We need a post that holds the battery deck of a camera drone above its hub. Four stand on a square, 88 mm between centres, and keep the deck's underside 62 mm above the hub plate. An M3 screw comes up through the hub plate and reaches 8 mm into the post; another comes down through the deck and reaches 7 mm. Between 12 and 14 mm above the hub plate each post passes through a 9 mm hole in a live circuit board, which it must not touch. In a hard landing a post takes about 11 N down and 5 N sideways. A fifth, identical post stands on the deck and carries a 20 g satellite antenna on an M3 stud 6 mm long. It flies outdoors in dry weather. Make 1,000 a year.

The post has to keep two plates 62 mm apart, take an M3 screw at each end and stay clear of a live board. The loads are small, so stock size and thread decide the shape.

I take 6.35 mm round bar in aluminium 6061-T6, which needs no turning on its outside. It leaves 1.3 mm all round in the board's 9 mm hole, and 1.7 mm of wall around an M3 thread.

A lathe faces the bar to 62 mm and taps both ends. Each thread is 10 mm deep in a 12 mm hole, so the longest screw, at 8 mm, never bottoms. The middle stays solid, since drilling through would save little weight and take longer. Both ends are equal, so the post cannot be fitted upside down and also serves under the antenna. A 0.4 mm chamfer keeps the rims from cutting into the plates.

The model, in CadQuery:

```python
"""Deck post."""

import math
import cadquery as cq

BREAK = 0.4  # lead-in of turned ends
DECK_POST = 62
DECK_POST_D = 6.35


def drill_point(d):
    return d / 2 / math.tan(math.radians(59))


def tapped(d, pitch, deep, drilled):
    """A blind tapped hole that runs down from z = 0."""
    core = d - pitch
    return (
        cq.Workplane("XZ")
        .polyline([
            (0, 0),
            (d / 2, 0),
            (d / 2, -deep),
            (core / 2, -deep),
            (core / 2, -drilled),
            (0, -drilled - drill_point(core)),
        ])
        .close()
        .revolve(360, (0, 0, 0), (0, 1, 0))
    )


POST_THREAD = (3, 0.5, 10, 12)

hole = tapped(*POST_THREAD)

post = (
    cq.Workplane("XY")
    .circle(DECK_POST_D / 2)
    .extrude(DECK_POST)
    .edges("%CIRCLE")
    .chamfer(BREAK)
    .cut(hole.translate((0, 0, DECK_POST)))
    .cut(hole.rotate((0, 0, 0), (1, 0, 0), 180))
)

result = post
```
